On a fixed cross shaft of 15.875 mm, two links swing side by side and independently. Something must keep them apart.

- Datum: the outer face of the first link's steel arm, which has a 16.7 mm hole for the shaft.
- Facing it, 4.24 mm away, is the 24 mm flange of the second link's bush. The block that holds the bush lies 1 mm behind the flange's face.
- Screw heads 2.75 mm high and 9.5 mm across stand on the arm, on a 40 mm circle. They must never reach that block.
- Both links need a little side play. Side forces are small.
- Dry dust.
- 3,000 a year.

If the links slid together until arm and flange met, only 1 mm would remain for heads 2.75 mm high, and they would scrape the block. A plain ring on the shaft prevents it.

It is sawn from steel tube of 20.64 mm with a 2.2 mm wall and zinc-plated. The bore of 16.24 mm turns freely on the shaft. The outside is larger than the arm's hole, so the ring can't slip into it. It is also smaller than the flange, and well inside the screw heads, whose inner edges lie on a 30.5 mm circle.

At 3.5 mm long it leaves about 0.7 mm of play for the two links. Pushed fully together, they still keep 1.75 mm between the heads and the block.

CAD program (OpenSCAD, mm):

```openscad
// Short spacer.

$fn = 96;

PLATE = 4.76;
BLOCK_L = 38;
BUSH = [16, 18, 22, 24, 1];  // bore, outside, length, flange, its thickness
SPACER_D = 20.637;
SPACER_WALL = 2.2;
ARM_X = 114;
LINK_X = 162;

eps = 0.01;

// A plain ring between two diameters and two heights.
module ring(inner, outer, low, high) {
    translate([0, 0, low])
        difference() {
            cylinder(d = outer, h = high - low);
            translate([0, 0, -eps])
                cylinder(d = inner, h = high - low + 2 * eps);
        }
}

module short_spacer() {
    ring(SPACER_D - 2 * SPACER_WALL, SPACER_D, 0,
         round((LINK_X - BLOCK_L - BUSH[4] - ARM_X - PLATE - 0.7) * 10) / 10);
}

short_spacer();
```
